The rear end of a filing drawer needs a wall. The drawer is a folded trough, 382.9 mm wide inside, with sides that stand 244 mm above its floor. Along each side runs a bead, which bulges 6 mm outward between 213 and 225 mm above the floor. Suspension files hang by hooks on the two top edges and are pushed along them by hand, right to the rear. This wall keeps the sides upright under 30 kg of files and stops papers sliding out when the drawer is shut hard. It must stay below the hooks, and the files should keep as much of the drawer's length as possible. The yearly need is 40,000.

A shallow tray in 0.6 mm DC01, blanked, folded and powder coated with the drawer, is stiff enough to hold the sides at their distance. It is 382.9 mm wide, to meet both sides, and 238 mm high. That leaves 6 mm below the edges, so hooks pass over it.

The four flanges are 12 mm deep, enough for a row of spot welds to the sides and the floor. The row skips the beads, where the flanges don't touch the sides. They fold to the rear, so the files meet a flat face with no edges to catch paper, and the wall costs the drawer only those 12 mm of length. The top flange keeps the upper edge straight when files are pushed against it.

The corners are left open, which keeps the blank simple.

The part in FreeCAD (millimetres):

```python
"""Drawer back."""

import math

import FreeCAD as App
import Part
from FreeCAD import Vector

WIDTH = 460
T = 0.6
POST_W = 25
LAP = 12
OPENING = WIDTH - 2 * POST_W
HEM = 7
BODY_H = 245
SLIDE_DEEP = 12.7
SLIDE_ROOM = 0.25  # a side, for the powder and the welding; the slide's own play takes up the rest
BODY_W = OPENING - 2 * (SLIDE_DEEP + SLIDE_ROOM)  # the hems stand 385 apart, for foolscap suspension files


def folded(width, depth, length, t=T, r=T):
    """Folded sheet: a channel along Z, width and depth over the outside; r is the inside radius."""
    x = width / 2
    bend = r + t
    z = -length / 2
    c = math.sqrt(0.5)

    def line(x1, y1, x2, y2):
        return Part.makeLine(Vector(x1, y1, z), Vector(x2, y2, z))

    def corner(side, radius):
        """Quarter arc of the bend on one side, -1 or 1."""
        cx = side * (x - bend)
        return Part.Arc(
            Vector(cx + side * radius, bend, z),
            Vector(cx + side * radius * c, bend - radius * c, z),
            Vector(cx, bend - radius, z),
        ).toShape()

    edges = [
        line(-x, depth, -x, bend),
        corner(-1, bend),
        line(-x + bend, 0, x - bend, 0),
        corner(1, bend),
        line(x, bend, x, depth),
        line(x, depth, x - t, depth),
        line(x - t, depth, x - t, bend),
        corner(1, r),
        line(x - bend, t, -x + bend, t),
        corner(-1, r),
        line(-x + t, bend, -x + t, depth),
        line(-x + t, depth, -x, depth),
    ]
    return Part.Face(Part.Wire(edges)).extrude(Vector(0, 0, length))


w = BODY_W - 2 * T
h = BODY_H - HEM
d = LAP
t = T

sides = folded(w, d, h - 4 * t)
top_and_bottom = folded(h, d, w - 4 * t).rotated(Vector(0, 0, 0), Vector(0, 1, 0), 90)

result = sides.fuse(top_and_bottom).removeSplitter()
Part.show(result)
```
